A cross beam of 40 x 60 mm tube, 60 mm high, ties the two top beams of a lifting gantry together, and must come off again with hand tools; this part makes the joint at each of its ends, 80 a year. Measured from the cross beam's axis, the top beam offers a flat side 120 mm high and 4 mm thick, with M12 screws 55 mm to the left and right at mid-height. A gearmotor of 26.5 kg hangs 140 mm off the top beam's middle and tries to roll it, which the joint has to resist.

I use a flat end plate, laser-cut from 8 mm S235, that can be welded to the tube's end and bolted on with the two M12 screws. It is 150 x 80. The height leaves 10 above and below the 60 mm tube for a fillet weld, and stays well inside the beam's 120. The length leaves 20 beyond the centre of each 13 mm hole.

The motor's moment is 260 N x 0.14 m = 36 N m. The plate resists it by bearing on its edge, 40 from the screws, so each screw pulls 36 / 0.04 / 2 = 0.45 kN.

That pull acts 35 from the tube's side and bends the plate by 16 N m: 16,000 / (80 x 64 / 6) = 19 MPa. The same 35 leaves room for an M12 nut and a spanner beside the weld.

The part in build123d (millimetres):

```python
"""Cross plate."""

from build123d import *

Z = Vector(0, 0, 1)
BOTH = (-1, 1)
CLEAR = {4: 4.5, 5: 5.5, 6: 6.6, 8: 9, 10: 11, 12: 13, 14: 15.5, 16: 18}  # clearance holes
CROSS_PLATE, CROSS_BOLTS = (150, 80, 8), 110
UP = (Align.CENTER, Align.CENTER, Align.MIN)


def at(point, way=Z, x=None):
    """A place: the piece's origin at point, its Z along way, its X along x."""
    return Plane(origin=Vector(point), x_dir=x, z_dir=way).location


def rod(d, points, way, length, mode=Mode.ADD):
    with Locations(*[at(point, way) for point in points]):
        Cylinder(d / 2, length, align=UP, mode=mode)


def holes(d, points, way, depth):
    rod(d, points, way, depth, Mode.SUBTRACT)


def outline(corners, radius=0):
    with BuildSketch() as shape:
        Polygon(*corners, align=None)
        if radius:
            fillet(shape.vertices(), radius)
    return shape.sketch


def plate(size, radius=4, centre=(0, 0)):
    extrude(outline([(centre[0] + i * size[0] / 2, centre[1] + j * size[1] / 2) for i, j in ((-1, -1), (1, -1), (1, 1), (-1, 1))], radius), amount=size[2], dir=Z)


size = CROSS_PLATE
d = CLEAR[12]
points = [(s * CROSS_BOLTS / 2, 0, 0) for s in BOTH]
radius = 4
centre = (0, 0)

with BuildPart() as part:
    plate(size, radius, centre)
    if d:
        holes(d, points, Z, size[2])

result = part.part
```
